I'd like the loader's pump, valve and three servos on one carrier that drops into the tub. x runs rearward, y from the middle (left negative), z up. The carrier's front face is at x = 79.5.

- Tub: inner faces y = ±34, floor z = 23, M1.6 screws through each side at (x, z) = (86.5, 30) and (86, 42).
- Valve, behind: M2.5 screws at y = ±23, z = 80.
- Pump, behind: M2.5 screws at y = -8, z = 37 and 55.5; an 8 mm suction fitting at y = -8, z = 47.
- Servos, from the front, reaching through to the valve: bodies 12 x 23 mm at y = -12.5, 0 and 12.5, centred at z = 74.5; M2 lug screws at z = 60.5 and 88.5.
- Wires: oval grommet, 24 x 8 slot, at y = 13, z = 31.
- A 4 mm hose passes along the left side at z = 78.

Each servo gives 0.2 Nm. Oily surroundings. 300 a year.

Valve spools and servo shafts must line up, so their holes belong in one flat wall cut in one go. I laser-cut it from 2 mm stainless 304, bend it and tap it. It stays unpainted: it is hidden, and paint would clog the small threads.

Two side flanges, 10 mm deep and 22 mm high, are bent rearward and tapped M1.6 for the tub's screws. Across them the bracket measures 67.6 mm, 0.2 mm a side less than the tub, and it stands 1 mm clear of the floor. Above the flanges the wall narrows to 58.6 mm, which leaves 4.7 mm for the 4 mm hose.

The three servos share one window of 37.4 x 23.4 mm, as bars between them would have only 0.5 mm of room. A servo's 0.2 Nm makes about 7 N at its lug screws, 28 mm apart, little for a 2 mm wall. A 9.4 mm hole clears the suction fitting.

CAD program (OpenSCAD, mm):

```openscad
// Bracket.

$fn = 96;
eps = 0.01;

SIDES = [-1, 1];
CLEAR = 2.9;  // M2.5 clearance
PLATE = 2;
TUB = 36;
INSIDE = TUB - PLATE;
DROP_IN = INSIDE - 0.2;  // what drops into the painted tub
BRACKET_BOLTS = [[86.5, 30], [86, 42]];
BRACKET_X = 79.5;
BRACKET_FOOT = 24;
WIRE_WINDOW = [13, 31];
WIRE_SLOT = [24, 8];
PUMP_Y = -13;
PUMP_Z = 42;
PUMP_T = 10;
PUMP_FEET = [-5, 13.5];
PUMP_INLET = 5;
SPOOL_Z = 80;
VALVE_FOOT = 23;
SPOOL_Y = [-12.5, 0, 12.5];
SERVO_HOLES = [-8.5, 19.5];

// A profile reaching along +x from its two rounded corners.
module rounded(x, half, radius) {
    hull() {
        for (side = SIDES)
            translate([x + radius, side * (half - radius)]) circle(r = radius);
        translate([x + radius, -half]) square([10 - radius, 2 * half]);
    }
}

module channel() {
    translate([0, 0, BRACKET_FOOT])
        linear_extrude(22)
            difference() {
                rounded(BRACKET_X, DROP_IN, 2 * PLATE);
                rounded(BRACKET_X + PLATE, DROP_IN - PLATE, PLATE);
            }
}

module plate() {
    width = 2 * DROP_IN - 9;
    translate([BRACKET_X, -width / 2, BRACKET_FOOT])
        cube([PLATE, width, SPOOL_Z + 11.5 - BRACKET_FOOT]);
}

module slot(length, diameter) {
    hull()
        for (side = SIDES)
            translate([side * (length - diameter) / 2, 0]) circle(d = diameter);
}

// Drawn with y to the right and z up, then stood across the plate.
module openings() {
    translate([BRACKET_X - eps, 0, 0])
        rotate([90, 0, 90])
            linear_extrude(PLATE + 2 * eps) {
                translate([0, SPOOL_Z - 5.5])
                    square([SPOOL_Y[2] - SPOOL_Y[0] + 12.4, 23.4], center = true);
                translate(WIRE_WINDOW) slot(WIRE_SLOT[0], WIRE_SLOT[1]);
                translate([PUMP_Y + PUMP_T / 2, PUMP_Z + PUMP_INLET]) circle(r = 4.7);
                for (y = SPOOL_Y, drop = SERVO_HOLES)
                    translate([y, SPOOL_Z - drop]) circle(r = 1);
                for (side = SIDES)
                    translate([side * VALVE_FOOT, SPOOL_Z]) circle(d = CLEAR);
                for (z = PUMP_FEET)
                    translate([PUMP_Y + PUMP_T / 2, PUMP_Z + z]) circle(d = CLEAR);
            }
}

module bores() {
    for (p = BRACKET_BOLTS)
        translate([p[0], 0, p[1]])
            rotate([90, 0, 0])
                cylinder(h = 2 * (DROP_IN + eps), d = 1.6, center = true);
}

difference() {
    union() {
        channel();
        plate();
    }
    openings();
    bores();
}
```
